One carrier holds the mains controls behind a motor's rear bearing. Lengths (x) run rearward from two housing posts, y sideways and z upward from the spindle's axis, in mm.

- Posts: y ±17.2, z −2, for 2.9 screws. A bearing boss between them stands out 2.5.
- Circuit board: 49 x 42 x 1.6, x 4.5 to 53.5, underside at z 7. It is potted on both faces against metal chips.
- Switch: x 4.5 to 22.5, y −18 to 8, base at z 13, pushed along x. Its 1.1 pins enter the board at x 18.5, y −4 and −12. Its rod passes at y −23.6 and reaches over the tray at z 13.6.
- Cord: 5.6 thick, at z 23.3, clamped at x 40.5 by 2.9 screws at y ±7. Its sleeve's 11 head ends at x 47.5; a 7 neck follows.
- Rear cup: one 2.9 screw at y 14, z 13, seated at x 61.5. Inside radius 27.7 about z −2, rising to 30.4 about the spindle's axis over the cord's clamp and the sleeve's head.

We build 20,000 a year.

Mains parts sit directly on this piece, so it is injection moulded in flame-retardant, glass-filled nylon.

The body is a tray, open downward, that doubles as the potting mould. It leaves 0.5 mm round the board. Four pads hold the board 2.4 mm off the tray's floor, so resin also fills the space above it. The walls are about 1.4 mm thick and the floor 2 mm.

Two feet, 2.5 mm thick, let the tray begin where the bearing boss ends. The tray's rim stays at z 2, so the foot screws' heads lie below it and a driver reaches them from behind.

On top, two ribs take the switch's thrust, and 1.4 mm holes pass its pins. These holes leave 0.15 mm open round the pins, and with the tray turned over for pouring, resin can run through them into the switch. A ring of non-sag epoxy round each hole, laid just before the switch goes on and set before the resin is poured, closes them. Silicone won't do, as its vapour fouls switch contacts. Each ring lies in a recess 4 mm wide and 0.5 mm deep, as on the flat deck it would hold the switch off its seat. A 0.9 mm bead stands 0.4 mm proud of the deck, so the switch squeezes it tight. The cord's saddle has a 4.9 mm groove that squeezes the 5.6 mm cord. Behind it a fork takes the lower half of the sleeve's neck and stops its head from being pulled out. Cord pull therefore goes into the posts and not through the cup's screw, which has its boss at the tray's end.

The model, in build123d:

```python
"""Carrier. x starts 173.5 mm ahead of the posts' faces, which lie at BRIDGE_END; y and z start at the spindle's axis."""

from build123d import *

CUT = Mode.SUBTRACT
DRAFT = 0.6
BRIDGE_END = 173.5
POST_Y = 17.2
POST_Z = -2
BARRIER = 2
SHAFT_END = 173
CAP_END = SHAFT_END + 1 + BARRIER
CORD_Z = 23.3
CORD_D = 5.6
SLEEVE_D = 7  # the neck that lies in the fork
BOSS_X, BOSS_Y = 235, 14
BOARD_X, BOARD_END, BOARD_W, BOARD_Z, BOARD_T = 178, 227, 42, 7, 1.6
RIM_Z, DECK_Z, DECK_TOP, DECK_W, DECK_END, TRAY_FILLET = 2, 11, 13, BOARD_W + 4, BOARD_END + 2, 1
SWITCH_X = (178, 196)
SWITCH_Y = (-18, 8)
SWITCH_PINS = ((192, -4), (192, -12))
CLAMP_X = 214
CLAMP_Y = 7
GRIP_D = CORD_D - 0.7
FORK_X = 221


def turned(*points):
    """The solid of revolution about X with this outline of (x, radius)."""
    with BuildPart() as solid:
        with BuildSketch():
            Polygon(*points, align=None)
        revolve(axis=Axis.X)
    return solid.part


def ring(x, length, d, bore=0):
    return turned((x, bore / 2), (x + length, bore / 2), (x + length, d / 2), (x, d / 2))


def across(x):
    """Sketch plane square to the spindle, in (y, z)."""
    return Plane.YZ.offset(x)


def tray_room():
    """The room for board and potting, with four pads for the board."""
    floor = Plane(((BOARD_X + BOARD_END) / 2, 0, DECK_Z))
    with BuildPart() as room:
        with BuildSketch(floor):
            RectangleRounded(BOARD_END - BOARD_X + 1, BOARD_W + 1, TRAY_FILLET + 0.1)
        extrude(amount=RIM_Z - DECK_Z, taper=-DRAFT)
        fillet(room.faces().sort_by(Axis.Z)[-1].edges(), TRAY_FILLET)
        with BuildSketch(floor), GridLocations(BOARD_END - BOARD_X - 6, BOARD_W - 6, 2, 2):
            Circle(1.2)
        extrude(amount=BOARD_Z + BOARD_T - DECK_Z, taper=DRAFT, mode=CUT)
    return room.part


with BuildPart() as carrier:
    with BuildSketch(across(CAP_END)), Locations((0, RIM_Z)):
        Trapezoid(DECK_W, DECK_TOP - RIM_Z, 90 - DRAFT, align=(Align.CENTER, Align.MIN))
    extrude(amount=DECK_END - CAP_END)
    with BuildSketch(across(BRIDGE_END)), GridLocations(2 * POST_Y, 0, 2, 1):  # feet
        with Locations((0, POST_Z)):
            Circle(3.4)
            Rectangle(6.8, DECK_Z - POST_Z, align=(Align.CENTER, Align.MIN))
            Circle(1.6, mode=CUT)
    extrude(amount=CAP_END - BRIDGE_END)
    with BuildSketch(Plane((sum(SWITCH_X) / 2, sum(SWITCH_Y) / 2, DECK_TOP))):  # ribs that take the switch's thrust
        with GridLocations(SWITCH_X[1] - SWITCH_X[0] + 1.7, 0, 2, 1):
            Rectangle(1.5, 22)
    extrude(amount=2.5, taper=DRAFT)
    with BuildSketch(Plane.XY.offset(DECK_TOP)):  # cord saddle, and the fork for the sleeve's head
        with Locations((CLAMP_X, 0)):
            Rectangle(3, 2 * CLAMP_Y)
            with GridLocations(0, 2 * CLAMP_Y, 1, 2):
                Circle(3.2)
        with Locations((FORK_X + 1, 0)):
            Rectangle(2, 14)
    extrude(amount=CORD_Z - DECK_TOP, taper=DRAFT)
    add(Pos(0, 0, CORD_Z) * ring(CLAMP_X - 4, 8, GRIP_D), mode=CUT)
    add(Pos(0, 0, CORD_Z) * ring(FORK_X - 1, 4, SLEEVE_D), mode=CUT)
    with Locations((0, BOSS_Y, DECK_TOP)):  # boss for the cup's screw
        add(turned((DECK_END - 4, 0), (DECK_END - 4, 3.2), (BOSS_X, 3.05), (BOSS_X, 0)))
        add(turned((BOARD_END, 0), (BOARD_END, 1.1), (BOSS_X, 1.2), (BOSS_X, 0)), mode=CUT)
    add(tray_room(), mode=CUT)
    with BuildSketch(Plane.XY.offset(DECK_Z)), Locations(*SWITCH_PINS):
        Circle(0.7)
    extrude(amount=DECK_TOP - DECK_Z, mode=CUT)
    with BuildSketch(Plane.XY.offset(DECK_TOP)), Locations(*SWITCH_PINS):  # recesses for the epoxy rings that keep resin out of the switch
        Circle(2)
    extrude(amount=-0.5, mode=CUT)
    with BuildSketch(Plane((CLAMP_X, 0, CORD_Z))):
        with GridLocations(0, 2 * CLAMP_Y, 1, 2):
            Circle(1.2)
    extrude(amount=DECK_TOP - CORD_Z, taper=DRAFT, mode=CUT)

result = carrier.part
```
